Outer half of a toy robot's hollow right arm, which looks armoured and ends in a separate fist. Positions are from the shoulder axis, widths from the toy's middle.

- It meets the inner half in a plane 39.7 mm out at the shoulder, leaning outward by 5.1° on the way down.
- Through the inner half come two 2.2 × 6.5 mm screws, 2.3 mm forward and 18.4 below, and 16.1 forward and 33.9 below. Their heads bear 1.7 mm inside the plane, where 3.9 mm recesses are 0.6 mm deep. A 1.8 mm dowel stands 2.2 mm out, 14.1 above the axis.
- The elbow is 2.6 forward and 28.7 below. The forearm points forward, 21° below level.
- The fist's neck is square with bevelled corners, 8.6 mm across the flats. Its flange, of the same shape, 11.4 across and 1.2 thick, starts 22.15 mm from the elbow.
- The fist is pulled with 90 N along the forearm.
- Outer limit: 67 mm.
- 200,000 a year.

The half is one ABS shell with 1.7 mm walls, 2.4 under the raised plate on the forearm. Left solid, the disc on the elbow would be 4.0 mm thick, the ridge along the top of the forearm up to 5 mm across, and the dowel's post 4.0 mm across where it meets the skin. All three would show sink marks, so the hollow runs on into disc and ridge, and the socket up the post, until 1.7 mm is left. Shoulder plate, upper arm and forearm are part of its skin, and everything on it narrows away from the joint plane, so a plain two-plate mould opens without slides.

Two 4.6 mm bosses meet the screws. Each has a 3.8 mm nose that enters the recess opposite and locates the halves. The screws reach 4.8 mm past the joint, in 1.75 mm pilots. A 1.9 mm socket takes the dowel at the top, where there is no screw.

The forearm ends in a 1.7 mm wall with half of an 8.8 mm opening for the fist's neck. The flange lies 0.15 mm behind it. Both halves together give it about 50 mm² to bear on, so 90 N makes 1.8 MPa. The fist is trapped as the arm closes and needs no screw of its own.

The shoulder plate reaches about 55 mm from the toy's middle.

The model, in CadQuery:

```python
"""Right arm outer.

X runs rearward and Y up from the floor, with the shoulder axis at X = 0, Y = 137.5. Z = 0 is the toy's middle.
The arm is drawn outward along +Z and mirrored at the end, so the result lies on -Z.
"""

import math
import cadquery as cq

WALL, DRAFT, BOSS_DRAFT = 1.7, 2.0, 0.6
PILOT_D = 1.75
BOSS_D, SPIGOT_D, SPIGOT_IN, DOWEL_D = 4.6, 3.8, 0.6, 1.8
SLIP = 0.1
SHOULDER_Y = 137.5
FIST_SEAM = (52.1, -0.09)  # the parting plane: Z at Y = 0, and its slope

# Sculpted bodies. Each row is (place along it, half width, depth on +Z).
PAULDRON = dict(rows=[(130, 9.8, 13.2), (133.6, 12.4, 14.8), (140, 13.6, 15.8), (146, 12.8, 15.6), (149.6, 10.8, 14.4)], full=0.35, lean=(26, 16))
DELTOID = dict(rows=[(122.6, 4.6, 9), (127, 7, 12.8), (137, 8.2, 14.5), (147, 8.2, 14), (152.5, 6.6, 11), (156.2, 4.2, 6.6)], full=0.55)
SHOULDER_FIN = dict(rows=[(143, 10.8, 11.2), (153.6, 9, 7.8), (157.3, 5.6, 5)], facet=0.36)
BICEPS = dict(rows=[(-27, 7.8, 7.5), (-13, 8.7, 9), (-1, 9.8, 10.7)], full=0.05, at=(0, SHOULDER_Y, -7))
BICEPS_GROOVE, BICEPS_SCREW = -12.6, -18.5
FIST_ELBOW, FIST_WRIST = (-2.6, 108.8, -69), -24.0
GAUNTLET = dict(rows=[(FIST_WRIST, 8.4, 8.2), (-19, 8.8, 8.6), (-2, 9.4, 9.8), (8.5, 7, 8.6)], facet=0.33, at=FIST_ELBOW)
GAUNTLET_SCREW, GAUNTLET_RIBS = -14.5, (-9.5, -11.6, -13.7, -15.8)
GAUNTLET_RIDGE = [(-7.5, -18.5), (-10.4, -17), (-11.6, -8.5), (-12.6, -7.5), (-12.6, -3), (-8, -1)]
GAUNTLET_RIDGE_ROOM = [(-4, -20.3), *GAUNTLET_RIDGE[1:4], (-12.6, 0), (-4, 0)]  # the same, run on into the arm's hollow; a wall comes off all round
GAUNTLET_PLATE = [(-5.2, 3), (5.2, 3), (5.2, -8), (3.8, -22.6), (-3.8, -22.6), (-5.2, -8)]
WRIST_NECK = 4.3


def tan(degrees):
    return math.tan(math.radians(degrees))


def level(y):
    """Z of the parting plane at height y."""
    return FIST_SEAM[0] + FIST_SEAM[1] * y


def spot(at, u, s):
    """A point given across and along a slanted axis."""
    c, n = math.cos(math.radians(at[2])), math.sin(math.radians(at[2]))
    return (at[0] + u * c - s * n, at[1] + u * n + s * c)


def slanted(at, points):
    return [spot(at, *p) for p in points]


def flipped(points):
    return [(-x, y) for x, y in reversed(points)]


def oblong(x0, x1, y0, y1):
    return [(x0, y0), (x1, y0), (x1, y1), (x0, y1)]


def grown(points, by):
    """A polygon with each side moved outward."""
    p = [complex(*q) for q in points]
    way = math.copysign(1, sum((a.conjugate() * b).imag for a, b in zip(p, p[1:] + p[:1])))
    out = [-1j * way * (b - a) / abs(b - a) for a, b in zip(p, p[1:] + p[:1])]
    corners = [q + by * (m + n) / (1 + (m * n.conjugate()).real) for q, m, n in zip(p, out[-1:] + out, out)]
    return [(q.real, q.imag) for q in corners]


def flat(corners):
    return cq.Face.makeFromWires(cq.Wire.makePolygon(corners, close=True))


def prism(points, z0, z1, draft):
    """A polygon drawn at z0 and carried to z1; it narrows on the way by its draft."""
    a = [cq.Vector(*p, z0) for p in points]
    b = [cq.Vector(*p, z1) for p in grown(points, -abs(z1 - z0) * tan(draft))]
    sides = [flat([a[k - 1], a[k], b[k], b[k - 1]]) for k in range(len(a))]
    return cq.Solid.makeSolid(cq.Shell.makeShell([flat(a), flat(b), *sides]))


def post(at, d, z0, z1, draft=BOSS_DRAFT):
    """A round boss or hole of diameter d at z0; it narrows toward z1 by its draft."""
    high = z1 - z0
    if draft:
        body = cq.Solid.makeCone(d / 2, d / 2 - high * tan(draft), high)
    else:
        body = cq.Solid.makeCylinder(d / 2, high)
    return body.moved(cq.Plane((*at, z0), (0.6, 0.8, 0), (0, 0, 1)).location)


def along(stations, values, s, smooth):
    """A size between two rows, on a straight line or on a curve that never overshoots them."""
    s = min(max(s, stations[0]), stations[-1])
    k = min(sum(q <= s for q in stations), len(stations) - 1) - 1
    rates = [(v - u) / (b - a) for u, v, a, b in zip(values, values[1:], stations, stations[1:])]
    step = stations[k + 1] - stations[k]
    t = (s - stations[k]) / step
    if not smooth:
        return values[k] + rates[k] * step * t
    slopes = [rates[0], *(2 * p * q / (p + q) if p * q > 0 else 0 for p, q in zip(rates, rates[1:])), rates[-1]]
    return (1 + 2 * t) * (1 - t) ** 2 * values[k] + t * t * (3 - 2 * t) * values[k + 1] + t * (1 - t) * step * ((1 - t) * slopes[k] - t * slopes[k + 1])


def section(s, half, depth, lean, full, facet, at, inset):
    """Half an outline across the body, from rim to rim, with draft at both."""
    if facet:
        cut = max(facet * (min(half, depth) + inset) - 0.59 * inset, 0.3)
        side_of = [(half, 0), (half - (depth - cut) * tan(DRAFT), depth - cut), (half - cut - depth * tan(DRAFT), depth)]
    else:
        a, b, c, d, e = (p + (q - p) * full for p, q in zip((0.45, 0.77, 0.9, 0.29, 1.2), (0.9, 1, 1, 0.8, 1)))
        high = depth * 128 / (14 * a + 42 * c + 70 * e)
        lean_in = a * high * tan(DRAFT)
        side_of = [(half, 0), (half - lean_in, a * high), (b * (half - lean_in), c * high), (d * (half - lean_in), e * high)]
    points = []
    for u, h in side_of + flipped(side_of):
        x, y = spot(at, u, s + h * lean)
        points.append(cq.Vector(x, y, level(y) + h))
    return cq.Wire.makePolygon(points) if facet else cq.Wire.assembleEdges([cq.Edge.makeBezier(points)])


def hull(rows, full=0.2, facet=0, lean=(2, 2), at=(0, 0, 0), inset=0.0):
    """The half of a body on +Z of the parting, with its skin moved in by inset.

    full: 0 is an ellipse, 1 nearly square
    facet: a chamfered section instead, as a share of its size
    lean: how far the first and last face lean in
    at: origin and angle of its axis in the parting plane
    """
    stations = [r[0] for r in rows]
    first = stations[0] + inset / math.cos(math.radians(lean[0]))
    last = stations[-1] - inset / math.cos(math.radians(lean[1]))

    def size(column, s):
        values, rolls = [r[column] for r in rows], [math.radians(a) for a in range(-75, 76, 15)]
        return (min if inset > 0 else max)(along(stations, values, s + inset * math.sin(a), not facet) - inset * math.cos(a) for a in rolls)

    if facet:
        places = [first, *(s for s in stations[1:-1] if first + 0.5 < s < last - 0.5), last]
    else:  # sections at even steps along the skin, so that the loft doesn't bulge
        fine, count = [first + (last - first) * k / 60 for k in range(61)], 13 if len(stations) > 3 else 7
        outline = [(s, -size(1, s), size(1, s), size(2, s)) for s in fine]
        run = [0]
        for a, b in zip(outline, outline[1:]):
            run.append(run[-1] + math.hypot(b[0] - a[0], math.dist(a[1:], b[1:]) / 1.5))
        places = [along(run, fine, run[-1] * k / (count - 1), False) for k in range(count)]
    sections = []
    for s in places:
        share = (s - first) / (last - first)
        roll = (1 - share) * tan(lean[0]) - share * tan(lean[1])
        sections.append(section(s, size(1, s), size(2, s), roll, full, facet, at, inset))
    # the skin's faces have four edges each; the ends and the floor are closed with flat faces
    skin = [f for f in cq.Solid.makeLoft(sections, bool(facet)).Faces() if len(f.Edges()) == 4]
    ends = (sections[0], sections[-1])
    chords = [cq.Edge.makeLine(w.startPoint(), w.endPoint()) for w in ends]
    caps = [cq.Face.makeFromWires(cq.Wire.assembleEdges([*w.Edges(), chord])) for w, chord in zip(ends, chords)]
    rim = [e for f in skin for e in f.Edges() if abs(e.positionAt(0.5).z - level(e.positionAt(0.5).y)) < 1e-4]
    floor = cq.Face.makeFromWires(cq.Wire.assembleEdges(rim + chords))
    return cq.Solid.makeSolid(cq.Shell.makeShell([*skin, *caps, floor]))


def stencil(form, outline, draft):
    """An outline carried out through a body's skin, where it has its drawn size."""
    z, deep = level(outline[0][1]), max(row[2] for row in form["rows"])
    return prism(grown(outline, (deep + 2) * tan(draft)), z - 3, z + deep + 4, draft)


def raised(form, high, outline):
    """A panel that stands proud of a body's skin."""
    return cq.Workplane(obj=stencil(form, outline, BOSS_DRAFT)).intersect(cq.Workplane(obj=hull(**form, inset=-high)))


def sunk(form, deep, outline):
    """What a groove takes out of a body's skin."""
    return cq.Workplane(obj=stencil(form, outline, -BOSS_DRAFT)).cut(cq.Workplane(obj=hull(**form, inset=deep)))


def boss(at, z, d=BOSS_D, long=24):
    return post(at, d, z, z + long, -BOSS_DRAFT)


def spigot(at, z):
    """The nose of a boss that ends at z, with a lead-in."""
    return (
        cq.Workplane("XY", origin=(*at, z - SPIGOT_IN))
        .circle(SPIGOT_D / 2)
        .extrude(SPIGOT_IN + 0.5)
        .faces("<Z")
        .chamfer(0.25)
    )


RIGHT_ARM_SCREWS = [spot(BICEPS["at"], 0, BICEPS_SCREW), spot(FIST_ELBOW, 0, GAUNTLET_SCREW)]
RIGHT_ARM_DOWEL = (0, 151.6)

skin = cq.Workplane(obj=hull(**BICEPS)).cut(
    sunk(BICEPS, 0.5, slanted(BICEPS["at"], oblong(-11, 11, BICEPS_GROOVE - 0.45, BICEPS_GROOVE + 0.45)))
)
for form in (PAULDRON, SHOULDER_FIN, GAUNTLET, DELTOID):
    skin = skin.union(hull(**form))
skin = skin.union(raised(GAUNTLET, 0.7, slanted(FIST_ELBOW, GAUNTLET_PLATE)))

# the ridge along the top of the forearm, and the ribs beside it
z = level(spot(FIST_ELBOW, -10, -10)[1])
ridge = cq.Workplane(obj=prism(slanted(FIST_ELBOW, GAUNTLET_RIDGE), z - 1, z + 3.4, 3))
ribs = [prism(slanted(FIST_ELBOW, oblong(-10, -7, s - 0.75, s + 0.75)), z - 1, z + 6.2, 1.5) for s in GAUNTLET_RIBS]
beyond = (
    cq.Workplane("YZ", origin=(-300, 0, 0))
    .polyline([(-300, level(-300)), (300, level(300)), (300, -300), (-300, -300)])
    .close()
    .extrude(600)
)
ridge = (
    ridge.union(cq.Workplane().add(ribs))
    .union(prism(slanted(FIST_ELBOW, oblong(-11.4, -7, -4.6, 1)), z - 1, z + 7, DRAFT))
    .cut(beyond)
)
skin = skin.union(ridge).union(post(FIST_ELBOW[:2], 8, z + 9, z + 12.4, 10))

# against sink marks the room runs on into the ridge, the block at its end and the elbow's disc
deltoid_room = hull(**DELTOID, inset=WALL)
room = cq.Workplane(obj=hull(**PAULDRON, inset=WALL)).union(
    cq.Workplane().add([
        *(hull(**form, inset=WALL) for form in (SHOULDER_FIN, BICEPS, GAUNTLET)),
        deltoid_room,
        prism(grown(slanted(FIST_ELBOW, GAUNTLET_RIDGE_ROOM), -WALL), z - 1, z + 3.4 - WALL, 3),
        prism(grown(slanted(FIST_ELBOW, oblong(-11.4, -3, -4.6, 2.7)), -WALL), z - 1, z + 7 - WALL, DRAFT),
        post(FIST_ELBOW[:2], 5.2, z + 7, z + 12.4 - WALL, 10),
    ])
)

# bosses for the screws and the dowel
at_seam = [(at, level(at[1])) for at in RIGHT_ARM_SCREWS]
dowel_z = level(RIGHT_ARM_DOWEL[1])
for at, seam_z in at_seam:
    room = room.cut(boss(at, seam_z - 1))
room = room.cut(boss(RIGHT_ARM_DOWEL, dowel_z - 1, 3.8))

shell = skin.cut(room)
for at, seam_z in at_seam:
    shell = shell.union(spigot(at, seam_z))
for at, seam_z in at_seam:
    shell = shell.cut(post(at, PILOT_D, seam_z - 1, seam_z + 6.8))
shell = shell.cut(post(RIGHT_ARM_DOWEL, DOWEL_D + SLIP, dowel_z - 1, dowel_z + 3, 0))

# the notch for the wrist
neck = WRIST_NECK + SLIP
shell = shell.cut(hull([(FIST_WRIST - 1, neck, neck), (FIST_WRIST + 3, neck, neck)], facet=0.25, at=FIST_ELBOW))

# the dowel's socket runs on up its post, and its floor follows the skin
socket = cq.Workplane(obj=post(RIGHT_ARM_DOWEL, DOWEL_D, dowel_z + 2, dowel_z + 14))
shell = shell.cut(socket.intersect(cq.Workplane(obj=deltoid_room)))

result = shell.mirror("XY")
```
